Background: the upper front of an oven's cabinet carries a removable control panel and two hand valves. The part wanted is the fixed front behind them. Positions are seen from the front, from its middle.

- 150 are needed a year.
- It fills a space 816 mm wide and 307 mm high between two posts, whose edges turn 11.8 mm inward.
- The control panel is 802 x 146 mm, its middle 40.5 mm up. It is held by six M4 screws, at 0 and 375 mm to each side, 67 mm above and below the panel's middle.
- With the panel off, a technician reaches the relays and fuses behind through an opening at least 750 x 110 mm.
- The valves' threaded necks, 16 mm in diameter, pass through 155 and 308 mm to the left, 94.5 mm down. A nut clamps each valve, whose knob takes up to 1.5 N·m.

The opening for service should be as large as the control panel can still cover. I make it 762 x 118 mm, which leaves the panel an overlap of 20 mm at each end and 14 mm above and below. The six screws fall in those upper and lower borders, with 5.3 mm of metal between hole and opening.

The part is cut and folded from 1.21 mm steel DC01, welded between the posts and powder coated. So large an opening weakens a flat sheet, so all four edges are folded back 11.8 mm, the same depth as the posts' edges.

The sheet is too thin for a durable M4 thread, so clinch nuts are pressed into 5.4 mm holes. The panel can then come off often. The valves' holes are 16.4 mm, 0.2 mm clear round each neck, which keeps the knobs in line.

The part in FreeCAD (millimetres):

```python
"""Fascia."""

import math

import FreeCAD as App
import Part
from FreeCAD import Vector

GA20 = 0.91
GA18 = 1.21
SEAM = 0.5  # between flanges that meet
CLINCH_HOLE = 5.4


def grid(xs, ys):
    return [(x, y) for x in xs for y in ys]


def pair(half):
    return (-half, half)


def row(pitch, count, middle=0):
    return [middle + pitch * (k - (count - 1) / 2) for k in range(count)]


CAB_W = 914
POST_Z1 = 747
FRONT_POST = 49
RECESS = 10
RETURN = RECESS + 2 * GA20
FASCIA_Z0 = 440
FASCIA_MID = (FASCIA_Z0 + POST_Z1) / 2
VALVE_XS, VALVE_Z = (155, 308), 499  # vacuum, vent
BONNET_NECK = 16
CONTROL_W, CONTROL_H, CONTROL_Z = 802, 146, 634
CONTROL_SCREWS = grid(row(375, 3), pair(67))


def flange(side, edge, t, length, bend, span):
    """A leg folded square down from a flat under z = 0. side: degrees from +x; edge: to the leg's outside; bend, span: half the widths of its bend and its flat."""
    x, z = edge - 2 * t, -2 * t  # centre of the bend

    def on_bend(radius, degrees):
        a = math.radians(degrees)
        return Vector(x + radius * math.cos(a), -bend, z + radius * math.sin(a))

    outer = [on_bend(2 * t, a) for a in (90, 45, 0)]
    inner = [on_bend(t, a) for a in (0, 45, 90)]
    profile = Part.Wire([
        Part.Arc(*outer).toShape(),
        Part.makeLine(outer[-1], inner[0]),
        Part.Arc(*inner).toShape(),
        Part.makeLine(inner[-1], outer[0]),
    ])
    corner = Part.Face(profile).extrude(Vector(0, 2 * bend, 0))
    straight = Part.makeBox(t, 2 * span, length - 2 * t, Vector(edge - t, -span, -length))
    return corner.fuse(straight).rotated(Vector(0, 0, 0), Vector(0, 0, 1), side)


def pan(w, h, depth, t):
    """A tray with its outer face on z = 0 and four walls folded down."""
    flat = Part.makeBox(w - 4 * t, h - 4 * t, t, Vector(2 * t - w / 2, 2 * t - h / 2, -t))
    walls = []
    for side in (0, 90, 180, 270):
        edge, half, short = (h / 2, w / 2, 0) if side % 180 else (w / 2, h / 2, t + SEAM)
        walls.append(flange(side, edge, t, depth, half - 2 * t, half - short))
    return flat.multiFuse(walls).removeSplitter()


def holes(d, points, depth=8):
    """Drills along z, to subtract: depth is shared out to both sides of each point."""
    return Part.makeCompound([Part.makeCylinder(d / 2, depth, Vector(x, y, -depth / 2)) for x, y in points])


fascia = pan(CAB_W - 2 * FRONT_POST, POST_Z1 - FASCIA_Z0, RETURN, GA18)

control_y = CONTROL_Z - FASCIA_MID
window_w, window_h = CONTROL_W - 40, CONTROL_H - 28
window = Part.makeBox(window_w, window_h, 3 * GA18, Vector(-window_w / 2, control_y - window_h / 2, -2 * GA18))
window = window.makeFillet(4, [e for e in window.Edges if e.BoundBox.ZLength > GA18])
fascia = fascia.cut(window)

fascia = fascia.cut(holes(CLINCH_HOLE, [(x, y + control_y) for x, y in CONTROL_SCREWS]))
fascia = fascia.cut(holes(BONNET_NECK + 0.4, [(-x, VALVE_Z - FASCIA_MID) for x in VALVE_XS]))

result = fascia
Part.show(result)
```
